Close the rear end of a cooker's tilting head. Origin on the drum's axis, x right seen from the mouth, y up.

The 1 mm walls to be closed follow a 174 mm radius about (0, 5) above, then straight sides to corners at (±174, -146), rounded 50, then (±129, -155), (±129, -174) and (±107, -214).

Through the plate pass a bearing housing, 80 across, on the axis, in a grommet for an 86 mm hole; and a motor cable at (-118, 29), in a grommet for a 12 mm hole. M4 screws from behind hold a motor cover at x -135 and 75, y -91 and 59, a capacitor at (68, -66), and a fan plate's tongue, 50 wide and bent up round your lower edge, at (±15, -202). Together they weigh about 2 kg; the drive hangs elsewhere. While frying, the head leans back 30°, and stray water collects here. 1,200 a year.

With the drive carried elsewhere, this is a lid, and 1.0 mm 304 matches the walls it is welded to. It covers their ends, so its outline is theirs. A flat laser-cut blank does it without a fold.

All seven screws come from behind, and nobody can hold a nut inside a closed head. So each place gets a 5.4 hole for a clinch nut. The two grommets get their 86 and 12 mm holes.

The lower edge does two more jobs. A notch 54 wide and 1.3 high makes room for the bend of the fan plate's tongue. Two weeps, 12 wide and 6 high at x ±85, let water out near the corners, where it gathers when the head leans back.

The blank is large and limp, so its edges are brushed.

The model, in OpenSCAD:

```openscad
// Rear plate.

$fn = 96;

SKIN = 1.0;  // sheet of the head's walls and of this plate
CLINCH_HOLE = 5.4;  // for M4 self-clinching nuts
HEAD_R = 174;
CROWN_Y = 5;
CORNER_R = 50;
CORNER_Y = -146;
STEP_X = 129;
STEP_Y = -155;
APRON_Y = -174;
BOX_X = 107;
BOX_Y = -214;
PLATE_FLANGE = 50;  // width
PLATE_SCREWS = [for (x = [-15, 15]) [x, BOX_Y + 12]];  // a tongue of the fan plate is screwed from behind
HEAD_WEEP = [12, 6];  // at the foot of the rear plate
HEAD_WEEP_X = 85;
HOOD_Y = [-80, 48];
HOOD_SCREWS = [for (x = [-135, 75], y = [HOOD_Y[0] - 11, HOOD_Y[1] + 11]) [x, y]];
CAPACITOR_AT = [68, -35];
CAPACITOR_EAR = 31;
MOTOR_GROMMET_AT = [-118, 29];
HOUSING_HOLE = 86;  // for a grommet round the bearing housing
REAR_NUTS = concat(HOOD_SCREWS, [CAPACITOR_AT - [0, CAPACITOR_EAR]], PLATE_SCREWS);

eps = 0.01;

// The right half of the head below its crown, with the corner rounded.
module half_outline() {
    slope = atan2(CORNER_Y - STEP_Y, HEAD_R - STEP_X);
    centre = [HEAD_R - CORNER_R, CORNER_Y + CORNER_R * tan(45 - slope / 2)];
    steps = 48;
    polygon(concat(
        [[0, BOX_Y], [BOX_X, BOX_Y], [STEP_X, APRON_Y], [STEP_X, STEP_Y]],
        [for (i = [0:steps])
            let (a = (slope - 90) * (1 - i / steps))
            centre + CORNER_R * [cos(a), sin(a)]],
        [[HEAD_R, CROWN_Y], [0, CROWN_Y]]
    ));
}

// The head seen along the drum.
module head_outline() {
    half_outline();
    mirror([1, 0]) half_outline();
    translate([0, CROWN_Y]) circle(HEAD_R, $fn = 360);
}

module rounded_rectangle(size, r) {
    offset(r) square(size - 2 * [r, r], center = true);
}

linear_extrude(SKIN)
difference() {
    head_outline();
    circle(d = HOUSING_HOLE, $fn = 192);
    translate([0, BOX_Y]) {
        square([PLATE_FLANGE + 4, 2 * (SKIN + 0.3)], center = true);  // room for the fan plate's bend
        for (x = [-HEAD_WEEP_X, HEAD_WEEP_X])
            translate([x, 0]) rounded_rectangle([HEAD_WEEP[0], 2 * HEAD_WEEP[1]], 2);
    }
    translate(MOTOR_GROMMET_AT) circle(d = 12);
    for (p = REAR_NUTS)
        translate(p) circle(d = CLINCH_HOLE);
}
```
